- Job: the floor of a camera pack carried by an insect. It holds two circuit boards and a camera arm above a battery pouch.
- Datum: axis of the arm's front post; x forward, y left.
- Posts: two upright rods, 0.3 mm in diameter, at (0, 0) and (−8.1, 0). Their spacing varies slightly. Each has a 0.5 mm collar that must rest on the top face.
- Brace: a 0.3 mm rod at (−8.65, −2.24), leaning 24° toward +y.
- Boards, on top: one from x −10.0 to −0.2, y −6.9 to −0.7; the other from x −10.4 to 0.8, y 0.4 to 5.4. Their rear ends may overhang. The first has its rear left corner cut away, clear of the brace.
- Below: 0.05 mm double-sided PET tape, which holds the plate and keeps the ends of the rods, which are of carbon and conduct, off the pouch. Under it the pouch, which spans x −7.7 to 1.2 and y −8.3 to 4.9; its taped end, from y 1.1, is wider, x −8.15 to 1.65.
- Switch pins stand from x 1.95 forward.
- Load: an arm of about 0.1 g. Up to 280 V above, metal foil below.
- Every milligram counts. 20 a year.

The plate has to insulate, locate three rods and weigh very little. Phenolic laminate 0.15 mm thick does this: about 127 mm² × 0.15 mm × 1.4 mg/mm³ = 27 mg. It is laser-cut, since the shape is flat and the holes are small.

The outline is 10.2 × 12.9 mm. It reaches just past both boards' outer edges and the front of the longer one, and lets their rear ends overhang. One rear corner has a 1 × 4 mm notch.

The front post gets a round 0.4 mm hole, which fixes the arm's position. The rear one gets a slot 0.4 mm wide and 0.55 mm long, along the line of the posts, so that a spacing error does not bind. Both are narrower than the 0.5 mm collars, which therefore sit on the top face.

The leaning brace needs 0.3/cos 24° + 0.15 × tan 24° = 0.40 mm, so its hole is 0.5 mm. Glue fills the play.

The part in CadQuery (millimetres):

```python
"""Deck. The front post's axis lies at x 3.7, y 1.87 here; z 0 is the underside."""

import math
import cadquery as cq

SKIN = 0.1
FILM = 0.023
LAMINATE = 2 * SKIN + FILM
PLATE = 0.15
GLUE = 0.02  # the thinnest line of poured glue
CUT_PLAY, STOCK_PLAY = 0.15, 0.1  # in a slot or hole, against a cut edge and against a stock face; glue fills it
ROD_D = 0.3
BACK_Z = 24.5
SADDLE_T = 0.2
SADDLE_PAD_T = 0.5
PAD_T = 0.3
CELL_T = 3.3
DECK_REAR, DECK_FRONT, DECK_RIGHT, DECK_LEFT = -5.5, 4.7, -5.5, 7.4
DECK_NOTCH = (1, 4)  # its inner end lies under the first board, the one on the right
TAPE_T = 0.05
BASE_Z = BACK_Z + SADDLE_T + SADDLE_PAD_T
PAD_Z = BASE_Z + PLATE
CELL_Z = PAD_Z + PAD_T
TAPE_Z = CELL_Z + CELL_T
DECK_Z = TAPE_Z + TAPE_T
ARM_Z = BACK_Z + 8.6
FRAME_H = 1.7
SPINE_Y = 2.15
SPINE_RIGHT = SPINE_Y - LAMINATE / 2
FLANGE_RISE = FRAME_H / 2 + FILM + SKIN
POST_XS = (3.7, -4.4)
POST_Y = SPINE_RIGHT - ROD_D / 2 - GLUE
BRACE_X = -4.95
BRACE_LEAN = 24
BRACE_HOLE = 0.5
BRACE_Y = SPINE_RIGHT - GLUE - ROD_D / 2 / math.cos(math.radians(BRACE_LEAN)) - (ARM_Z + FLANGE_RISE - DECK_Z - PLATE / 2) * math.tan(math.radians(BRACE_LEAN))

result = (
    cq.Workplane("XY")
    .polyline([
        (DECK_REAR + DECK_NOTCH[0], DECK_RIGHT),
        (DECK_FRONT, DECK_RIGHT),
        (DECK_FRONT, DECK_LEFT),
        (DECK_REAR, DECK_LEFT),
        (DECK_REAR, DECK_RIGHT + DECK_NOTCH[1]),
        (DECK_REAR + DECK_NOTCH[0], DECK_RIGHT + DECK_NOTCH[1]),
    ])
    .close()
    .moveTo(POST_XS[0], POST_Y)
    .circle((ROD_D + STOCK_PLAY) / 2)
    .moveTo(POST_XS[1], POST_Y)
    .slot2D(CUT_PLAY + ROD_D + STOCK_PLAY, ROD_D + STOCK_PLAY)
    .moveTo(BRACE_X, BRACE_Y)
    .circle(BRACE_HOLE / 2)
    .extrude(PLATE)
)
```
